A shaker's platform stands on four posts that come up through its housing, and this part must keep spilt liquid out of each hole. The hole is 32 mm across in 1.5 mm aluminium sheet. On its axis a 12 mm post travels round a 10 mm circle, up to 500 times a minute, and must never touch. A flat cover 46 mm across moves with the post, its underside 14 mm above the sheet's top face; play and scatter can use up 1.5 mm of the gap below it. The platform's skirt ends 9.5 mm above the sheet, and a straight wire passing under it must not find the opening. Screw heads sweep past 6 mm below the sheet. The part is fitted by hand without tools and wiped with detergent or 70% ethanol. 6,000 are needed a year.

The post sweeps a circle of 12 + 10 = 22 mm, so a 26 mm bore leaves 2 mm all round. The collar rises 12 mm: 2.5 mm above the skirt's edge, and 2 mm below the cover, which is more than the 1.5 mm of scatter.

I mould it in EPDM, which stands water and ethanol and is soft enough to snap into the sheet. A 38 mm flange lies on top, and a bead 34.6 mm across holds below. The groove between them is 1.2 mm wide for 1.5 mm sheet and 32.6 mm across for the 32 mm hole, so the rubber is squeezed both ways and seals. Under the bead the outside tapers to 32 mm as a lead-in. It ends 2 mm below the sheet, clear of the screw heads. The collar's wall thins from 2.5 to 1.5 mm toward the top, which lets it leave the mould.

The model, in FreeCAD:

```python
"""Grommet."""

import FreeCAD as App
import Part
from FreeCAD import Vector

SKIN = 1.5
GROMMET, GROMMET_SQUEEZE = (26, 32, 38), 0.3  # bore, hole, outside
GROMMET_H = 12  # a collar against spills round each passage, higher than the edge of the platform's skirt


def turned(points):
    profile = Part.makePolygon([Vector(x, 0, z) for x, z in points + points[:1]])
    return Part.Face(profile).revolve(Vector(0, 0, 0), Vector(0, 0, 1), 360)


inside, hole, outside = (d / 2 for d in GROMMET)
groove, bead = hole + GROMMET_SQUEEZE, GROMMET_SQUEEZE - SKIN
grommet = turned([(groove, 0), (outside, 0), (outside, 1.5), (inside + 2.5, 3), (inside + 1.5, GROMMET_H), (inside, GROMMET_H),
                  (inside, -SKIN - 2), (hole, -SKIN - 2), (hole + 1.3, bead), (groove, bead)])

result = grommet
Part.show(result)
```
